Base of a pool robot; everything hangs on it. Datum: robot's centre on the floor; x across, y along, z up, mm.

- Sides: x ±143; tracks, 38 wide, start at ±147.5.
- Wheel bushes: bore 26, length 30, two 3.8 lugs; y ±97.5, z 80.
- Motor unit, lowered in: trunnions Ø29 at y 47.5, z 80; ears (±132, 8), underside z 44; belly z 23.
- Brushes: radius 41, axis y 127.5, z 40; Ø18 side bushes; centre hanger, screws 29 apart, top z 83.
- Basket: foot z 31.5, inlet 150 × 22 at y −82.
- Shell: seam z 88; screws (±134, −128), (±134, −58) at z 144, (±122, 93) at z 172.
- Side panels: screws y 0, z 34 and 126.
- Roller rods, each with a drain flap and two Ø10 rollers, 78 apart: 3 × 100, x ±64, y −172, z 76.5.
- Scraper: six Ø4 plugs, y −105, x ±21, ±63, ±105.

A stalled track, pulling on both runs, loads a wheel with up to 170 N. Chlorinated water; 30,000 a year.

So many seats in fixed relation call for one moulding. ABS with 3.5 mm walls does it, with slides for both sides and for the roller end.

The motor unit comes from above, so each side has a slot open at the top. At 29.2 mm wide it places the unit along the robot, and two posts under the ears, with four ribs under its belly, set its height.

Each wheel stub is a tapered ring, 26 mm at its root, with ribs round a screw boss. The track's middle is about 23.5 mm out, so 170 N gives 4,000 N mm and about 4 MPa at the root. Two slots in its end take the bush's lugs.

The brush bay's roof at z 83 clears the fins by at least 1.5 mm. A collar round the inlet rises to z 45, inside the basket's foot, and ramps from z 60 lead the basket down onto it.

The shell's screws sit high, so grooves and deep wells let a driver reach them from below. Grooves at the roller end take the rods, with a drain port under each.

The part in FreeCAD (millimetres):

```python
"""Chassis."""

import math
import FreeCAD as App
import Part
from FreeCAD import Vector

WALL, DRAFT, FINE = 2.5, 1.0, 0.55  # the shell's wall; draft of walls, and of ribs and bores
PILOT = {2.9: 2.3, 3.5: 2.8, 4.2: 3.3}  # cored holes for thread-forming screws
CLEAR = {2.9: 3.4, 3.5: 4.2, 4.2: 4.9}
SIDE_X, AXLE_Z = 143, 80
PITCH = 13
RUN_PITCHES = 15
WHEEL_Y = PITCH * RUN_PITCHES / 2
STUB_D = 26
STUB_L = 30
PANEL_POSTS = (-46, 46)
PANEL_POST_L = 20
MODULE = 2
RING_TEETH = 62
PINION_TEETH = 12
MESH_R = MODULE * (RING_TEETH - PINION_TEETH) / 2
MOTOR_Y = WHEEL_Y - MESH_R
SLOT_W = 29.2
BRUSH_Z = 40
BRUSH_Y = WHEEL_Y + math.sqrt(MESH_R**2 - (AXLE_Z - BRUSH_Z) ** 2)
JOURNAL_D = 16
BUSH_BOSS_L = 7
SUPPORT_SCREWS = (-14.5, 14.5)
TUB_WALL, FLOOR_Z, SEAM_Z, END_Y, BAND_X, BAND_UP = 3.5, 17.5, 88, 170.5, 134, 3.5
TUB = [(-END_Y - 0.5, 110), (-END_Y + 0.5, FLOOR_Z, 58), (END_Y - 0.5, FLOOR_Z, 58), (END_Y + 0.5, 110)]
CHEEK = [(-167, 70), (-164, 156, 70), (164, 156, 70), (167, 70)]
ROOF_Z, SPRUE_AT = 83, (0, 0)
BAY = [(84.5, 0), (86, ROOF_Z, 24), (200, ROOF_Z), (200, 0)]
INLET_Y, INLET, COLLAR_Z = -82, (150, 22), 45
GUIDE_X, GUIDE_Y, GUIDE_TOP, GUIDE_REACH = 80, -77, 60, 11  # ramps that lead the basket onto the inlet's collar
SCRAPER_Y = -105
PLUG_X = (-105, -63, -21, 21, 63, 105)
SHELF_Z, SIDE_SCREWS = 144, ((134, -128), (134, -58))
POST_Z, POST_AT, POST_FOOT = 172, (122, 93), 60  # a driver reaches these screws behind the brushes
ROD_X, ROD_Y, ROD_Z, ROD_L = 64, -172, 76.5, 100
ROLLER_DX = 39
ROLLER_D = 10
POCKET_W = 13
SADDLE_DX = 29
SADDLE_UP = 3.5
KNUCKLE_L = 46
SHELL_X = 146.5
BASKET_Z = 31.5
BASKET = [(0, -143.8), (70, -143.3), (111.4, -132.5, 4), (111.4, -53.9, 24)]  # at its foot
JOINT_Z = 48
TRAY_Z = 23
FLANGE_T = 4
EAR_AT, EAR_END = (132, 8), 137.5

XY = App.Placement()
XZ = App.Placement(Vector(0, 0, 0), App.Rotation(Vector(1, 0, 0), 90))  # normal -y
YZ = App.Placement(Vector(0, 0, 0), App.Rotation(Vector(1, 1, 1), 120))  # normal +x


def rect(w, h, r=0, u=0, v=0):
    return [(u + a * w / 2, v + b * h / 2, r) for a, b in ((-1, -1), (1, -1), (1, 1), (-1, 1))]


def polar(r, angle):
    return r * math.cos(math.radians(angle)), r * math.sin(math.radians(angle))


def lean(height, draft=FINE):
    return abs(height) * math.tan(math.radians(draft))


def outline(corners, grow=0.0, z=0.0):
    """A closed wire through corners (u, v) or (u, v, radius), moved outward by grow."""
    points = [Vector(c[0], c[1], z) for c in corners]
    hand = math.copysign(1, sum(a.x * b.y - a.y * b.x for a, b in zip(points, points[1:] + points[:1])))
    bends = []
    for k, corner in enumerate(corners):
        come, go = (points[k] - points[k - 1]).normalize(), (points[(k + 1) % len(points)] - points[k]).normalize()
        turn = math.atan2(come.cross(go).z, come.dot(go))
        at = points[k] + Vector(come.y + go.y, -come.x - go.x, 0) * (hand * grow / (1 + come.dot(go)))
        if len(corner) > 2 and corner[2]:
            radius = max(corner[2] + grow * math.copysign(1, turn * hand), 0.3)
            leg = radius * math.tan(abs(turn) / 2)
            middle = at + (go - come).normalize() * (radius * (1 / math.cos(turn / 2) - 1))
            bends.append((at - come * leg, middle, at + go * leg))
        else:
            bends.append((at,))
    edges = []
    for bend, after in zip(bends, bends[1:] + bends[:1]):
        if len(bend) > 1:
            edges.append(Part.Arc(*bend).toShape())
        edges.append(Part.LineSegment(bend[-1], after[0]).toShape())
    return Part.Wire(edges)


def stack(corners, rows, on=XY):
    """A solid through one outline at several heights: rows of (z, grow)."""
    wires = [outline(corners, grow, z) for z, grow in rows]
    faces = [Part.Face(wires[0]), Part.Face(wires[-1])]
    for low, high in zip(wires, wires[1:]):
        for a, b in zip(low.Edges, high.Edges):
            if isinstance(a.Curve, Part.Circle):
                faces += Part.makeRuledSurface(a, b).Faces
            else:
                points = [v.Point for v in a.Vertexes] + [v.Point for v in reversed(b.Vertexes)]
                faces.append(Part.Face(Part.makePolygon(points + points[:1])))
    return Part.Solid(Part.Shell(faces)).transformed(on.toMatrix())


def taper(corners, z0, z1, draft=DRAFT, grow=0.0, on=XY):
    """An outline drawn from z0 to z1, narrowing by the draft."""
    if not draft:
        return Part.Face(outline(corners, grow, z0)).extrude(Vector(0, 0, z1 - z0)).transformed(on.toMatrix())
    return stack(corners, [(z0, grow), (z1, grow - lean(z1 - z0, draft))], on)


def across(corners, half=200, grow=0.0):
    """A side profile (y, z) drawn across the robot."""
    return taper(corners, -half, half, 0, grow, YZ)


def block(x0, x1, y0, y1, z0, z1):
    return Part.makeBox(x1 - x0, y1 - y0, z1 - z0, Vector(x0, y0, z0))


def post(u, v, d, z0, z1, draft=FINE, on=XY):
    """A round boss, or the core pin of a hole, d across at z0."""
    foot, way = Vector(u, v, z0), Vector(0, 0, math.copysign(1, z1 - z0))
    if draft:
        solid = Part.makeCone(d / 2, d / 2 - lean(z1 - z0, draft), abs(z1 - z0), foot, way)
    else:
        solid = Part.makeCylinder(d / 2, abs(z1 - z0), foot, way)
    return solid.transformed(on.toMatrix())


def pin(u, v, d, z0, z1, on=XY):
    return post(u, v, d, z0, z1, 0, on)


def pilot(u, v, screw, mouth, floor, on=XY):
    """The cored hole for a thread-forming screw."""
    return post(u, v, PILOT[screw], mouth, floor, FINE, on)


def rib(a, b, thick, z0, z1, draft=FINE, on=XY):
    """A rib from a to b, thick at z0."""
    a, b = Vector(a[0], a[1], 0), Vector(b[0], b[1], 0)
    side = Vector(0, 0, 1).cross(b - a).normalize() * (thick / 2)
    return taper([(p.x, p.y) for p in (a - side, b - side, b + side, a + side)], z0, z1, draft, on=on)


def pair(*solids):
    group = Part.Compound(list(solids))
    return group.Solids + group.mirror(Vector(0, 0, 0), Vector(1, 0, 0)).Solids


RIGHT = App.Placement(Vector(SIDE_X, 0, AXLE_Z), YZ.Rotation)
FRONT = App.Placement(Vector(0, ROD_Y, ROD_Z), XZ.Rotation)
ROLLER_X = [s * ROD_X + k * ROLLER_DX for s in (-1, 1) for k in (-1, 1)]


def tub(grow):
    """The hull, which stands out in a band beside each track."""
    rows = [(BAND_X - 1 - grow / 2, grow), (BAND_X + 1 - grow / 2, grow + BAND_UP), (SIDE_X + 3, grow + BAND_UP)]
    return stack(TUB, [(-x, g) for x, g in rows[::-1]] + rows, YZ)


def screw_niche(x, y, grow):
    """The groove in the chassis' side through which a driver reaches a shell screw."""
    return taper(rect(24, 10, 4.5, x + 7, y), SHELF_Z - TUB_WALL + grow, 5, -FINE, grow)


def chassis_room(wall):
    """The inside of the chassis; with a thinner wall it reaches into the moulding."""
    room = tub(-wall).fuse(block(-150, 150, -END_Y + wall + 0.3, END_Y - wall - 0.3, 95, 170)).removeSplitter()
    room = room.common(taper(rect(2 * (SIDE_X - wall + 0.4), 400), 170, 0, FINE))
    pockets = [taper(rect(POCKET_W + 2 * wall - 1, 20, 1.5, x, ROD_Y + ROLLER_D / 2 + wall - 9.5), ROD_Z + 7 + wall, 30, -FINE) for x in ROLLER_X]
    room = room.cut([across(BAY, grow=wall), *pockets, *pair(*[screw_niche(x, y, wall - 0.4) for x, y in SIDE_SCREWS])])
    return room.removeSplitter()


def stub(u, on):
    """A wheel's stub: a slotted ring round a ribbed screw boss."""
    solid = post(u, 0, STUB_D, 0, STUB_L, on=on).cut(post(u, 0, STUB_D - 4.2, STUB_L, -0.5, on=on))
    solid = solid.cut(rib((u - 20, 0), (u + 20, 0), 4.2, STUB_L, STUB_L - 8, on=on))
    webs = [rib((u - a, -b), (u + a, b), 2.2, -0.5, STUB_L - 4, on=on) for a, b in (polar(11.5, 45), polar(11.5, 135))]
    solid = solid.multiFuse([post(u, 0, 9.2, -0.5, STUB_L, on=on), *webs]).removeSplitter()
    return solid.cut(pilot(u, 0, 4.2, STUB_L, 0, on))


def side_openings():
    """The seat of a brush's bush, and the slot in which a trunnion of the motor box sets the pinion's mesh."""
    return [pin(BRUSH_Y, BRUSH_Z - AXLE_Z, JOURNAL_D + 2, -5, BUSH_BOSS_L, RIGHT), taper(rect(SLOT_W, 120, SLOT_W / 2 - 0.5, MOTOR_Y, 60 - SLOT_W / 2), -5, 1, -FINE, on=RIGHT)]


def front_openings():
    """Pockets of two rollers, the groove of their rod and a drain port."""
    holes = [taper(rect(POCKET_W, 22, 1.5, ROD_X + s * ROLLER_DX, -4), -ROLLER_D / 2 - 0.8, 3, -DRAFT, on=FRONT) for s in (-1, 1)]
    holes += [pilot(ROD_X + s * SADDLE_DX, SADDLE_UP, 2.9, 2, -6, FRONT) for s in (-1, 1)] + [taper(rect(KNUCKLE_L - 2, 7.5, 1, ROD_X, -10.5), -9, 1, -DRAFT, on=FRONT)]
    return holes + [taper(rect(ROD_L + 0.6, 3.1, 0, ROD_X), -1.5, 2, 0, on=FRONT), pin(ROD_Y, ROD_Z, 6.6, ROD_X - KNUCKLE_L / 2 - 0.4, ROD_X + KNUCKLE_L / 2 + 0.4, YZ)]


def cheek_bead():
    """It fills the gap between a cheek and the shell's wheel arch."""
    strip = taper(CHEEK, SIDE_X - 1, SIDE_X + 2, 0, -1, YZ).cut(taper(CHEEK, SIDE_X - 1, SIDE_X + 2, 0, -3.5, YZ))
    strip = strip.common(taper(rect(2 * (SHELL_X - WALL - 0.2), 400), SEAM_Z, 170, FINE))
    return strip.cut(block(0, 200, MOTOR_Y - SLOT_W / 2 - 7, MOTOR_Y + SLOT_W / 2 + 7, 0, 200))


def fin(profile, on, at, thick=2.4):
    """An upright rib on the floor with a profile in XZ or YZ, at that y or x."""
    a, b = ((-200, at), (200, at)) if on is XZ else ((at, -200), (at, 200))
    return taper(profile, -200, 200, 0, on=on).common(rib(a, b, thick, FLOOR_Z - 2, 70)).common(tub(-1))


def floor_fins():
    """Gussets of an ear's post, one of which centres the box, and the ramps beside and behind the basket."""
    (x, y), seat, wall, side, back = EAR_AT, JOINT_Z - FLANGE_T, SIDE_X - 2, BASKET[-1][0] + 0.7, BASKET[-1][1] + 0.7
    return [fin([(x, 0), (wall, 0), (wall, seat + 17), (EAR_END + 1.7, seat + 17), (EAR_END + 0.3, seat + 9), (EAR_END + 0.2, seat - 0.5), (x, seat - 0.5)], XZ, y),
            fin([(y - 20, FLOOR_Z + 1), (y + 20, FLOOR_Z + 1), (y + 3, seat - 0.5), (y - 3, seat - 0.5)], YZ, x),
            fin([(side - 0.4, 0), (wall, 0), (wall, GUIDE_TOP), (side + GUIDE_REACH, GUIDE_TOP), (side, BASKET_Z + 1.5)], XZ, GUIDE_Y),
            fin([(back - 0.4, 0), (back + GUIDE_REACH + 0.6, 0), (back + GUIDE_REACH, GUIDE_TOP), (back + GUIDE_REACH - 1.2, GUIDE_TOP), (back, BASKET_Z + 1.5)], YZ, GUIDE_X)]


chassis = tub(0).common(block(-150, 150, -200, 200, 0, SEAM_Z))
chassis = chassis.cut([taper(TUB, SIDE_X, SIDE_X + 4, 0, BAND_UP - 2.2, YZ), taper(TUB, -SIDE_X, -SIDE_X - 4, 0, BAND_UP - 2.2, YZ)])
chassis = chassis.fuse(across(CHEEK, SIDE_X).cut(block(5 - SIDE_X, SIDE_X - 5, -200, 200, 0, 200))).removeSplitter()
chassis = chassis.cut([chassis_room(TUB_WALL), across(BAY).common(taper(rect(2 * (SIDE_X - TUB_WALL + 0.4), 500), 0, 100, FINE))]).removeSplitter()

# inside: niches and posts for the shell's screws, seats of the box and the basket, the inlet
inside = [screw_niche(x, y, TUB_WALL - 0.4).common(block(0, SIDE_X - 1, -200, 0, SEAM_Z - 1, 170)) for x, y in SIDE_SCREWS]
inside += [post(*POST_AT, 14.4, POST_Z, POST_FOOT, -FINE).cut(across(BAY, grow=1)), post(*EAR_AT, 8.4, JOINT_Z - FLANGE_T, FLOOR_Z, -FINE), *floor_fins()]
inside += [rib((x, -26), (x, 66), 1.8, FLOOR_Z + 1, TRAY_Z, 0) for x in (35, 95)]
inside += [rib((x, -128), (x, -50), 1.8, FLOOR_Z + 1, BASKET_Z).common(tub(-1)) for x in (86, 96)]
inside += [post(0, BRUSH_Y + dy, 7.4, ROOF_Z + 1, ROOF_Z + 12) for dy in SUPPORT_SCREWS]
collar = stack(rect(*INLET, 5, 0, INLET_Y), [(FLOOR_Z + 1, 2.45), (COLLAR_Z - 2.5, 2), (COLLAR_Z, 0.8)])
chassis = chassis.multiFuse([*pair(*inside[:-2]), *inside[-2:], collar, post(*SPRUE_AT, 5, FLOOR_Z, FLOOR_Z - BAND_UP, 5)]).removeSplitter()

# outside: stubs, posts of the side panels, brush bearings, seats of the rollers' rods and the drain flaps
outside = [stub(u, RIGHT) for u in (-WHEEL_Y, WHEEL_Y)] + [post(0, v, 8.8, -0.5, PANEL_POST_L, on=RIGHT) for v in PANEL_POSTS]
outside += [post(BRUSH_Y, BRUSH_Z - AXLE_Z, JOURNAL_D + 8, -0.5, BUSH_BOSS_L, on=RIGHT)]
outside += [taper(rect(6.6, 10, 1.5, ROD_X + s * SADDLE_DX, 2), -2.5, 1.5, on=FRONT) for s in (-1, 1)]
outside += [taper(rect(7, 6, 1.5, ROD_X + s * (ROD_L / 2 - 1.3)), -2.5, 0.5, on=FRONT) for s in (-1, 1)]
outside += [taper(rect(KNUCKLE_L + 2, 11.5, 2, ROD_X, -10.5), -6, 0, on=FRONT)]
chassis = chassis.multiFuse(pair(*outside, *cheek_bead().Solids)).removeSplitter()

holes = [screw_niche(x, y, 0) for x, y in SIDE_SCREWS] + [post(*POST_AT, 9.4, POST_Z - TUB_WALL, POST_FOOT, -FINE), pin(*POST_AT, CLEAR[4.2], POST_Z - TUB_WALL, POST_Z)]
holes += [pin(x, y, CLEAR[4.2], SHELF_Z - TUB_WALL, SHELF_Z) for x, y in SIDE_SCREWS] + [pilot(*EAR_AT, 4.2, JOINT_Z - FLANGE_T, FLOOR_Z + 3)]
holes += [pilot(0, v, 4.2, PANEL_POST_L, 0, RIGHT) for v in PANEL_POSTS] + side_openings() + front_openings()
holes = pair(*holes) + [pilot(0, BRUSH_Y + dy, 3.5, ROOF_Z, ROOF_Z + 10.6) for dy in SUPPORT_SCREWS]
holes += [taper(rect(*INLET, 5, 0, INLET_Y), COLLAR_Z, FLOOR_Z - 1, -DRAFT), *[pin(x, SCRAPER_Y, 4, FLOOR_Z - 1, FLOOR_Z + 4) for x in PLUG_X]]
chassis = chassis.cut(holes).removeSplitter()

result = chassis
Part.show(result)
```
